In a small swivel caster the fork turns under a ring of balls of 7 mm radius, and this part keeps it from dropping off or tipping away from them. It sits on a 5.5 mm centre rivet, on the rivet's 8 mm head, whose face is 1.7 mm below the fork's flat underside; that flat ends at about 9.9 mm across, where it curves down round the ball groove, and the fork needs 0.3 mm of free play. The wheel trails by 15 mm and may take 13 N when a school robot is loaded at its edge, grease must stay near the rivet, and the yearly number is 10,000.

The wheel's load acts 8 mm outside the ball ring and tips the fork about it, so the far side pulls down on this part with 13 × 8 / 12 = 9 N. A support far from the centre keeps that force and the tilt small, so the cup is 10.2 mm across, where the fork's curve has hardly begun.

I stamp it from 0.8 mm steel and zinc plate it. Its rim stands 0.6 mm above its centre. The centre rests on the rivet's head, and the rim comes to 0.3 mm under the fork, which is the play asked for. The hollow between them holds grease.

If 5 mm of the rim shares the load, 9 N at 1.8 mm from the flat centre gives about 30 MPa, far below the yield of mild steel. The 5.6 mm hole slips over the rivet with 0.1 mm to spare.

The model, in FreeCAD:

```python
"""Retaining cup, on the rivet's axis. Z = 0 lies 2.1 mm above the fork's flat underside and 3.8 mm above the face of the rivet's head; CROWN_Z is the fork's upper face."""

import math
import FreeCAD as App
import Part
from FreeCAD import Vector

SHEET = 0.8
CROWN_Z = -1.3
KING_D = 5.5
CUP_D, CUP_Z, SWIVEL_PLAY, RIVET_PLAY = 10.2, -3, 0.3, 0.1


def rounded_line(points, radii):
    """The edges of a line through the points, with those radii at its corners."""
    edges = []
    start = points[0]
    for a, p, b, radius in zip(points, points[1:], points[2:], radii):
        to_a = (a - p).normalize()
        to_b = (b - p).normalize()
        half = to_a.getAngle(to_b) / 2
        reach = radius / math.tan(half)
        first, last = p + to_a * reach, p + to_b * reach
        middle = p + (to_a + to_b).normalize() * (radius / math.sin(half) - radius)
        edges.append(Part.LineSegment(start, first).toShape())
        edges.append(Part.Arc(first, middle, last).toShape())
        start = last
    edges.append(Part.LineSegment(start, points[-1]).toShape())
    return edges


def pressed_section(line, radii):
    """The half section of a round pressing, SHEET thick under the line (r, z) of its upper face, with those middle radii at its corners."""
    corners = [Vector(r, 0, z) for r, z in line]
    normals = [Vector(b.z - a.z, 0, a.x - b.x).normalize() for a, b in zip(corners, corners[1:])]
    mitres = [normals[0], *[(m + n) * (1 / (1 + m.dot(n))) for m, n in zip(normals, normals[1:])], normals[-1]]
    under = [p + m * SHEET for p, m in zip(corners, mitres)]
    hollows = [math.copysign(SHEET / 2, n.cross(m).y) for m, n in zip(normals, normals[1:])]
    edges = rounded_line(corners, [r - h for r, h in zip(radii, hollows)])
    edges += rounded_line(under, [r + h for r, h in zip(radii, hollows)])
    edges.append(Part.LineSegment(corners[0], under[0]).toShape())
    edges.append(Part.LineSegment(corners[-1], under[-1]).toShape())
    return Part.Face(Part.Wire(Part.sortEdges(edges)[0]))


def cup_section(bore, out):
    rim = CROWN_Z - SHEET - SWIVEL_PLAY
    return pressed_section([(bore, CUP_Z), (3.3, CUP_Z), (4.4, rim), (out, rim)], [1.3, 1.3])


section = cup_section((KING_D + RIVET_PLAY) / 2, CUP_D / 2)
cup = section.revolve(Vector(0, 0, 0), Vector(0, 0, 1), 360)

result = cup
Part.show(result)
```
